On a robot's turntable, this part holds the servo that lifts the arm. From the pan axis on the table's surface, x rearward, M3 screws come up at (−1, ±15) and (14, ±11), and 5.5 mm screw heads sit at (27, 0) and (−13.5, ±23.4). The servo, 40 mm wide and 20 mm high, lies with its output axis across at x −6, 22.5 mm up, its nose 10 mm ahead and its tail 31 mm behind; each side has M2 threads 14.5 and 27.5 mm behind the axis, 7.3 mm above and below it, and a 20 mm disc turning on the axis, from 24 mm off the middle out into the fork's cheek. The arm's fork swings ±90° round it, with cheeks 27 mm from the middle and a web 34 mm from the axis. Two flat 4.8 mm leads rise from a 15.4 mm tube at x −19.5 and must be held ahead of the servo. Stall torque is 4.4 N m; 40 a year, indoors.

I lay the servo on a flat bed between two walls, so the bed takes the push and the case screws only hold. The walls are 5.9 mm thick and end 1 mm inside the fork's cheeks. Four M2 screws a side sit in counterbores, so no head meets the fork.

It is printed in PETG on its base. The stall torque then pulls across the layers, at worst through the screw holes at the walls' foot, where 2,200 N mm on each wall's 200 mm³ gives 11 MPa. Tipping about its front edge, the base pulls the rear pair of M3 inserts with 97 N each.

The leads go to a stay 3.5 mm thick and 11 mm wide, 1.5 mm ahead of the servo's nose. It stands 14 mm off the middle, because the tube is in the way there. Notches 0.5 mm deep keep a cable tie from sliding. A round cut in the rear edge clears the rear screw head on the table.

The model, in CadQuery:

```python
"""Shoulder bracket. x and y run from the pan axis, z from the ground: the table's surface is at z = 186."""

import cadquery as cq

M2_CLEAR = 2.4
M2_HEAD = 4.4
INSERT_D = 4
INSERT_L = 5
SEAM = 0.2
PLATE_T = 3
ROOF_Z = 108
SPACER_L = 20
SHEET_T = 1.5
DECK_T = 2
DECK_Z = ROOF_Z + PLATE_T + SPACER_L
DECK_TOP = DECK_Z + DECK_T
POST_L = 40
BEARING_W = 10
DISC_BOLT_R = 27
TABLE_Z = DECK_TOP + POST_L
TABLE_TOP = TABLE_Z + BEARING_W + 2 * SHEET_T
BIG_W = 20
BIG_HALF = 20
BIG_TAIL = 31
BIG_HOLES = [(x, z) for x in (-7.3, 7.3) for z in (-14.5, -27.5)]
SHOULDER_X = -6
SHOULDER_Z = 208.5
WALL_END = 11
SNUG = 0.1
BIG_POCKET = 26
SEAT_FRONT, SEAT_T = -7, 7
SEAT_SCREWS = ((-1, -15), (-1, 15), (14, -11), (14, 11))
STAY_X, STAY_Y, STAY_T, STAY_W, STAY_TOP, STAY_NOTCH = -21, 14, 3.5, 11, 217, 0.5  # the elbow's and the hand's lead are tied to it side by side
STRAP_Z = 212.5
STRAP_W = 2.5
SIDES = (-1, 1)

# the servo lies on its side on the turret, its tail to the rear
BIG_SEATS = [(SHOULDER_X - z, SHOULDER_Z + x) for x, z in BIG_HOLES]

rear, bed = SHOULDER_X + BIG_TAIL - 0.5, SHOULDER_Z - BIG_W / 2
wall_top = SHOULDER_Z + BIG_W / 2 + 1

servo_room = (
    cq.Workplane("XY", origin=(SEAT_FRONT, 0, bed))
    .box(rear - SEAT_FRONT, 2 * (BIG_HALF + SNUG), 240 - bed, centered=(False, True, False))
)
bracket = (
    cq.Workplane("XZ")
    .polyline([
        (SEAT_FRONT, TABLE_TOP), (rear, TABLE_TOP), (rear, wall_top), (SHOULDER_X + WALL_END, wall_top),
        (SHOULDER_X + WALL_END, bed - 1), (SEAT_FRONT + 4, TABLE_TOP + SEAT_T), (SEAT_FRONT, TABLE_TOP + SEAT_T),
    ])
    .close()
    .extrude(BIG_POCKET, both=True)
    .edges("|Y").edges(">Z").fillet(1.5)
    .edges("|Z").edges("<X").fillet(2)
    .cut(servo_room)
    .edges("|X").edges(">Z").filter(lambda e: abs(e.Center().y) < BIG_HALF + 1).chamfer(0.5)
)

# holds the leads in front of the axis, on the side that a backward swing opens
stay = (
    cq.Workplane("XZ", origin=(0, STAY_Y, 0))
    .polyline([
        (SEAT_FRONT, TABLE_TOP), (SEAT_FRONT, TABLE_TOP + SEAT_T), (STAY_X + STAY_T, bed - 1), (STAY_X + STAY_T, STAY_TOP),
        (STAY_X, STAY_TOP), (STAY_X, TABLE_TOP + SEAT_T), (STAY_X + SEAT_T, TABLE_TOP),
    ])
    .close()
    .extrude(STAY_W / 2, both=True)
    .edges("|Y").edges(">Z").fillet(1.5)
)
notches = (
    cq.Workplane("XY", origin=(STAY_X, STAY_Y, STRAP_Z))
    .pushPoints([(0, side * STAY_W / 2) for side in SIDES])
    .box(3 * STAY_T, 2 * STAY_NOTCH, STRAP_W + 2 * SEAM)
)
bracket = bracket.union(stay).cut(notches)

# room for the rear disc screw
bracket = bracket.cut(
    cq.Workplane("XY", origin=(DISC_BOLT_R, 0, TABLE_TOP)).circle(8 / 2).extrude(bed - TABLE_TOP)
)

# servo screws, their heads sunk into the walls
bracket = bracket.cut(
    cq.Workplane("XZ").pushPoints(BIG_SEATS).circle(M2_CLEAR / 2).extrude(BIG_POCKET, both=True)
)
for side in SIDES:
    bracket = bracket.cut(
        cq.Workplane("XZ", origin=(0, side * (BIG_HALF + 3.5), 0))
        .pushPoints(BIG_SEATS)
        .circle(M2_HEAD / 2)
        .extrude(-side * 4)
    )

# inserts in the seat's underside
bracket = bracket.cut(
    cq.Workplane("XY", origin=(0, 0, TABLE_TOP))
    .pushPoints(SEAT_SCREWS)
    .circle(INSERT_D / 2)
    .extrude(INSERT_L + 0.6)
)

result = bracket
```
